Above the body of a roaming sweets display, the shelf rack has an empty frame that shoppers look straight through. Fill it with a plain red panel that makes the robot easy to spot and gives the upper shelves a background.

The opening is 284 mm wide between two square tubes and 256 mm high, from a flat bar up to the top tube. These are bare steel sizes; the rack then gets a coat about 0.07 mm thick on every face. Take the centre of the opening as the datum.

Two M4 button screws, with heads 7.6 mm wide, lie behind the panel at x = ±60 and 103 mm below the centre. Staff must be able to undo and remove them with the rack and the panel in place. The panel carries no load beyond wiping and a carton pushed against it. Indoors; 50 a year.

A flat panel with nothing to carry can be one sheet, cut on a router. A laser would melt the edge of ABS and give off poisonous fumes, hydrogen cyanide among them. Red ABS, 3 mm thick, is coloured right through, so scratches from cartons don't show another colour and no paint is needed. The thickness keeps it flat across 284 mm and gives an edge to bond to the frame.

It measures 282 x 254 mm. A panel of 283.8 x 255.9 mm closes the bare opening without a visible gap, but that is too tight. The coat takes 0.14 mm from each direction, which leaves such a panel 0.06 mm in the width and makes it 0.04 mm too high. A file at fitting won't cure it: a welded frame can come out 1 mm small, and when the shop warms by 20 °C the ABS grows about 0.4 mm more than the steel across the width, so a tight panel bows. The smaller panel leaves about 0.9 mm on each side, which a bead of red elastic adhesive fills and bonds.

Two 12 mm holes stand in front of the hidden screws, 103 mm below the panel's centre. They pass the 7.6 mm heads as well as the key, so the screws come right out without touching the rack. Holes of 9 mm leave only 0.7 mm round each head, and the panel can be bonded 0.9 mm off centre both ways, which is 1.3 mm in all. That could trap a screw; 12 mm holes leave 2.2 mm.

The part in CadQuery (millimetres):

```python
"""Sign, centred on the opening, with y up. Its two holes stand in front of the hidden screws, and let them out with the rack in place."""

import cadquery as cq

GAP = 1  # on each side, for the rack's coat and the elastic adhesive
WALL = 3
CAP_SCREWS = [(-60, 890), (60, 890)]
RACK_HALF = 161
TUBE = 19
RACK_Z1 = 1140
BAR_Z = (550, 705, 850)
BAR_W = 30

SIGN_Z = (BAR_Z[-1] + BAR_W / 2 + RACK_Z1 - TUBE) / 2

result = (
    cq.Workplane("XY")
    .rect(2 * (RACK_HALF - TUBE - GAP), RACK_Z1 - TUBE - BAR_Z[-1] - BAR_W / 2 - 2 * GAP)
    .extrude(WALL)
    .faces(">Z")
    .workplane(origin=(0, 0, 0))
    .pushPoints([(x, z - SIGN_Z) for x, z in CAP_SCREWS])
    .hole(12)
)
```
